An inertial sensor, 40 x 30 x 8 mm, has to ride under the camera on a drone's gimbal and stay square with it, outdoors and in dust; 150 a year. It goes between two aluminium cheeks 54 mm apart and 8 mm thick, each with two 3.2 mm holes, 18 mm apart on a level line, for 2.9 x 16 mm tapping screws driven inward. Two 14 mm rails cross from cheek to cheek with their centres 15 mm above the holes, and the sensor's lead leaves toward the rear.

At 150 a year a moulding tool wouldn't pay, and the load is only the weight of a small module. I have the box sintered in PA12.

It is 53.8 mm wide, which leaves 0.1 mm at each cheek, so the cheeks themselves keep it square, but not in pitch. There the 2.9 mm screws have 0.3 mm of play in their 3.2 mm holes, about 1° over 18 mm, so the box is pressed up midway between the front and rear screws while they are tightened, which takes up the play. Sintering holds only about 0.3 mm on this width, and a box of 54.1 mm wouldn't go in, so I have it sintered 54.2 mm wide and its sides rubbed down to 53.8 mm. It is 15 mm high and its top lies 6 mm above the screws, 2 mm below the rails.

The cavity is 36 x 11 mm and open at the rear, so the sensor slides in and its lead comes straight out. That end isn't sealed, so the sensor itself must stand the dust. The sensor has 3 mm to spare at each side and above, so it is glued to the floor, pressed against a loose 3 mm strip along one side wall to keep it square until the glue has set. Floor, roof and front are 2 mm thick. The side walls are much thicker, 8.9 mm, because the screws bite there: 16 mm less the 8 mm cheek leaves 8 mm in the nylon, and the tips stop short of the sensor. The pilot holes are 2.3 mm. The front face has a shallow rectangular recess, 0.5 mm deep.

CAD program (FreeCAD, mm):

```python
"""Sensor box. Its underside is z = 0 and its rear points to +x; the screws lie at z = 9. SADDLE_LEVER_Z and SENSOR_BOX_Z are heights on the gimbal."""

import FreeCAD as App
import Part
from FreeCAD import Vector

SADDLE_LEVER_Z = 90
SENSOR_BOX, SENSOR_BOX_Z, SENSOR_SCREWS = (54, 53.8, 15), 80, (2, 20)


def block(x, y, z):
    """A box between three pairs of coordinates."""
    return Part.makeBox(x[1] - x[0], y[1] - y[0], z[1] - z[0], Vector(x[0], y[0], z[0]))


long, wide, high = SENSOR_BOX
part = block((-long / 2, long / 2), (-wide / 2, wide / 2), (0, high))
part = part.makeFillet(2, [e for e in part.Edges if e.BoundBox.YLength > wide / 2])
part = part.cut(block((2 - long / 2, long), (-18, 18), (2, high - 2)))
part = part.cut(block((-long / 2 - 1, 0.5 - long / 2), (-11, 11), (3, high - 3)))
for x in SENSOR_SCREWS:
    for s in (-1, 1):
        mouth = Vector(x, s * wide / 2, SADDLE_LEVER_Z - 1 - SENSOR_BOX_Z)
        part = part.cut(Part.makeCylinder(2.3 / 2, 10, mouth, Vector(0, -s, 0)))

result = part
Part.show(result)
```
